A robot's elbow housing has a service window that needs a removable lid. The lid also carries the customer's connections.

Datum is the window's centre. The window is 186 x 160 mm. The machined rim round it measures 226 x 200 mm, with 26 mm outer corners, so it is 20 mm wide. Aluminium at least 12 mm deep lies behind it. A soft gasket, squeezed to 1.2 mm, goes between.

The lid has to carry:
- a signal socket: 20 mm body, 26 mm square flange, four M3 screws at ±10 mm;
- an air union, M14 x 1;
- a cable gland, M32 x 1.5, with a lock nut 41 mm across flats;
- an M6 earth stud.

It must hold IP54 against paint mist and wiping. The only loads are plugging forces and cable pull. We build 400 robots a year, each with one lid.

A flat plate is enough, since the rim is flat and the loads are small. It is laser-cut from 3 mm S235 to the rim's outline, then tapped for the M3 screws, the union and the earth stud. Steel gives these short threads more strength than aluminium sheet of the same thickness would.

Eight M5 screws run along the middle of the 20 mm rim, at (±103, ±50) and (±55, ±90). No two neighbours are more than 110 mm apart, so the gasket stays squeezed between them.

The socket and the air union sit one above the other at x = −70, 43 mm apart, so that both can be plugged by hand. The gland has a 32.4 mm hole near the middle, at (22, −8), where its 41 mm nut has room to turn. The earth stud is at (−25, −62).

The part in CadQuery (millimetres):

```python
"""Elbow cover."""

import cadquery as cq

CLEARANCE = {3: 3.4, 4: 4.5, 5: 5.5, 6: 6.6, 8: 9, 10: 11, 12: 13.5, 16: 17.5}  # ISO 273


def corners(x, y):
    return (x, y), (-x, y), (-x, -y), (x, -y)


ROUND_CUTOUT = 20
ROUND_BOLTS = (corners(10, 10), 3)
AIR_THREAD = 14
EARTH_BOLT = 6
COVER_THICK = 3
COVER_SIZE = (226, 200)
COVER_CORNER = 26
COVER_BOLTS = ((*corners(103, 50), *corners(55, 90)), 5)
TOOL_OUTLET, AIR_OUTLET, COVER_GLAND, COVER_STUD = (-70, -58), (-70, -15), (22, -8), (-25, -62)
GLAND_THREAD = 32

spots, d = COVER_BOLTS
cover = (
    cq.Workplane("XY")
    .box(*COVER_SIZE, COVER_THICK, centered=(True, True, False))
    .edges("|Z")
    .fillet(COVER_CORNER)
    .pushPoints(spots)
    .circle(CLEARANCE[d] / 2)
    .cutBlind(COVER_THICK)
)
for place, d in (
    (TOOL_OUTLET, ROUND_CUTOUT + 0.4),
    (AIR_OUTLET, AIR_THREAD),
    (COVER_GLAND, GLAND_THREAD + 0.4),
    (COVER_STUD, EARTH_BOLT),
):
    cover = cover.pushPoints([place]).circle(d / 2).cutBlind(COVER_THICK)

spots, d = ROUND_BOLTS
cover = (
    cover.pushPoints([(TOOL_OUTLET[0] + x, TOOL_OUTLET[1] + y) for x, y in spots])
    .circle(d / 2)
    .cutBlind(COVER_THICK)
)

result = cover
```
